- Shows whether an overload relay has tripped, and lets a screwdriver tip trip it by hand as a test.
- It rides on the switch's driver, a flat bar that moves 3.1 mm to the left on a trip.
- Datum (mm): top of the bar and centreline of the cover's slot; z up, y rearward.
- Driver: bar 1.2 thick, front edge at y −0.8, rear edge at y 3.0. A hole 1.5 round goes through it at y 1.0.
- Cover above: underside z 1.7, upper surface z 2.7. Its slot is 6.1 long in the direction of travel and 2.6 wide. Before a trip it reaches from 4.6 left of the centre of the driver's hole to 1.5 right of it.
- A flap closes on the cover's upper surface, so nothing may stand above it.
- The piece is dropped in from above before the cover goes on, and must not come out afterwards.
- Cabinet air −15 to +55 °C; 200,000 a year.

This small piece must follow the driver both ways, be visible through the slot and stay put without a fastener. PA6 V0, injection moulded, suits so small a shape, and it parts the user's tool from the switch.

The visible block is 2.6 × 2.2 mm. Along the slot it needs 2.6 + 3.1 = 5.7 mm, which leaves 0.2 mm at each end. While the piece rests on the bar, its top lies 0.5 mm below the cover's surface, so the flap can shut. A groove 0.8 mm wide and 0.6 mm deep gives the screwdriver a hold.

A 1.4 mm peg drops into the driver's hole. It cannot stand under the middle of the block: a 1.5 mm hole there would leave 0.05 mm of the bar in front of it. A foot therefore reaches back to y 2.5 and carries the peg at y 1.0.

The foot is 1.5 mm high and runs under the cover with 0.2 mm of play. If it lifts that far, 1.0 mm of the peg is still in its hole. The block's top rises with it, and its front edge about 0.2 mm higher still if the peg tips in its hole. From z 2.6, just under the cover's surface, that edge would come to stand 0.3 mm above the cover, in the flap's way. The top is therefore at z 2.2, which keeps the edge about 0.1 mm below the surface even then.

The model, in FreeCAD:

```python
"""Test slide."""

import FreeCAD as App
import Part
from FreeCAD import Vector

WALL = 1.2
PLAY = 0.2
PEG_D = 1.5
DRIVER_Z = 58.6
RECESS_Z = 62.5
TEST_SIZE = (2.6, 2.2)
TEST_PEG_Y = 1
TEST_FOOT = 1.5


def about(middle, size):
    return middle - size / 2, middle + size / 2


def pad(x, y, z):
    """A block over the spans x, y and z."""
    return Part.makeBox(x[1] - x[0], y[1] - y[0], z[1] - z[0], Vector(x[0], y[0], z[0]))


# low enough to clear the flap when the piece lifts and tips
top = RECESS_Z - 0.5 - DRIVER_Z - WALL
slide = pad(about(0, TEST_SIZE[0]), about(0, TEST_SIZE[1]), (0, top))
foot = pad(about(0, TEST_SIZE[0]), (0, TEST_PEG_Y + PEG_D), (0, TEST_FOOT))
# the cover keeps this peg in the driver
peg = Part.makeCylinder((PEG_D - PLAY / 2) / 2, WALL, Vector(0, TEST_PEG_Y, -WALL))
slot = pad(about(0, 0.8), about(0, TEST_SIZE[1]), (top - 0.6, top))

result = slide.multiFuse([foot, peg]).cut(slot).removeSplitter()
Part.show(result)
```
